At the back of a robot's base, a slider runs sideways on two parallel bars until it meets a crush tube, which ends the robot's turn. Design the bar; one design serves both places, 800 a year.

Measure from the outer face of one bracket ear. The ears are 40 mm thick with 25 mm reamed holes, and their outer faces are 571.2 mm apart. A 6 mm spring pin drops upright through one ear, 20 mm from the datum, and must hold the bar. The slider has dry PTFE-lined bushes of 25 mm bore, one at each end of its 76 mm length.

It moves at every full turn, unlubricated, in metal dust and coolant. In a rare overrun it is pushed with 97 kN, at least 31 mm above the bars, and tips on them: about 1.5 kN m for each bar.

Dry bushes want a hard, smooth, rustproof track, and the overrun wants a strong core. Tempered 42CrMo4 with 20 µm of hard chrome gives both.

The bar is sawn from 25.4 mm stock to 571.2 mm, flush with both ears. It is cross-drilled 6 mm for the pin, 20 mm from one end, and ground to 24.92 mm. Chrome brings it to 24.96, which leaves 0.04 mm in a 25 mm bush. Shallow cones at the ends lead it through the bushes without scraping their lining.

The overrun is the weak spot. With the ends taken as hinged and the tube fully folded, the bar bends with about 1.14 kN m: 1.14 kN m / 1,519 mm³ is roughly 750 MPa, about where this steel yields. The ears' long holes relieve it somewhat. Still, a bar must be checked for straightness whenever a crush tube is renewed.

CAD program (CadQuery, mm):

```python
"""Stop bar."""

import math
import cadquery as cq

OVERRUN = 1  # the stops are met this many degrees beyond each limit
LEAD = 0.8
DOG_TIP = 432
DOG_NOSE_HALF = 28
DOG_CORNER = 8
STOP_EAR = 40
SLIDER_T = 76.2


def slider_travel(beyond):
    """How far the corner of the dog's nose has pushed the slider when J1 is so many degrees beyond 180."""
    c, s = math.cos(math.radians(beyond)), math.sin(math.radians(beyond))
    return SLIDER_T / 2 + (DOG_TIP - DOG_CORNER) * s + (DOG_NOSE_HALF - DOG_CORNER) * c + DOG_CORNER


SLIDER_TRAVEL = round(slider_travel(OVERRUN), 1)
WRAPPED_BUSH_BORE = 25  # shaft diameter
STOP_BAR_D = WRAPPED_BUSH_BORE
CRUSH_L = 120
CRUSH_FLOOR = 14
STOP_GAP = SLIDER_TRAVEL + SLIDER_T / 2 + CRUSH_L + CRUSH_FLOOR

r = (STOP_BAR_D - 0.08) / 2  # f7 over its hard chrome
length = 2 * (STOP_GAP + STOP_EAR)
lead = 0.2  # the depth of its lead-in cones

blank = (
    cq.Workplane("XZ")
    .polyline([
        (0, 0),
        (r - lead, 0),
        (r, 2 * LEAD),
        (r, length - 2 * LEAD),
        (r - lead, length),
        (0, length),
    ])
    .close()
    .revolve(360, (0, 0, 0), (0, 1, 0))
)

cross_hole = (
    cq.Workplane("XZ", origin=(0, 0, STOP_EAR / 2))
    .circle(6 / 2)
    .extrude(STOP_BAR_D, both=True)
)

result = blank.cut(cross_hole)
```
